Dust blown about by cooling fans must not reach two laser mirrors inside a lidded housing. Design the seal between housing and lid. Datum: middle of the housing's front outer edge; x right, y back, mm.

1. The housing's rim is flat, its wall 2 thick. Outer corners: (±48.5, 0), (±48.5, 72.5), (±36, 85), each with a radius of 0.8.
2. The lid has the same outline. A step under it, set in 2.5 from the outer edge all round, seats on screw posts and leaves 1.0 between lid and rim.
3. Four M2.5 screws near the corners close the lid, so the seal must be soft.
4. The seal stays with the lid when it is taken off for adjustment.
5. Indoor air, mild warmth.
6. 1,000 a year.

The lid seats metal to metal, so the seal only has to fill a fixed 1.0 mm gap with little force. Foam 1.5 mm thick is squeezed by a third there. That takes up small errors in the rim without bowing the lid between its four screws.

The ring follows the housing's outer outline and is 2.5 mm wide. It covers the whole 2 mm wall and comes up to the lid's step, which keeps it in line while it is glued to the lid. It is cut in one piece, as a joint would be a leak. A flat ring of constant thickness suits die cutting from sheet, with nothing left to trim.

CAD program (OpenSCAD, mm):

```openscad
// Lid gasket, unsqueezed. The origin lies 15 in front of the housing's front outer edge, so y is 15 more than in the brief.

$fn = 96;

SCAN_W = 97;
SCAN_Y = [15, 100];
SCAN_CHAMFER = 12.5;
LID_GASKET_T = 1.5;
LID_GASKET_W = 2.5;

CORNER_R = 0.8;
eps = 0.01;

module scanner_outline(inset = 0) {
    half = [
        [SCAN_W / 2, SCAN_Y[0]],
        [SCAN_W / 2, SCAN_Y[1] - SCAN_CHAMFER],
        [SCAN_W / 2 - SCAN_CHAMFER, SCAN_Y[1]]
    ];
    offset(r = CORNER_R)
        offset(delta = -inset - CORNER_R)
            polygon(concat(half, [for (i = [2:-1:0]) [-half[i][0], half[i][1]]]));
}

module gasket() {
    difference() {
        linear_extrude(LID_GASKET_T)
            scanner_outline();
        translate([0, 0, -eps])
            linear_extrude(LID_GASKET_T + 2 * eps)
                scanner_outline(LID_GASKET_W);
    }
}

gasket();
```
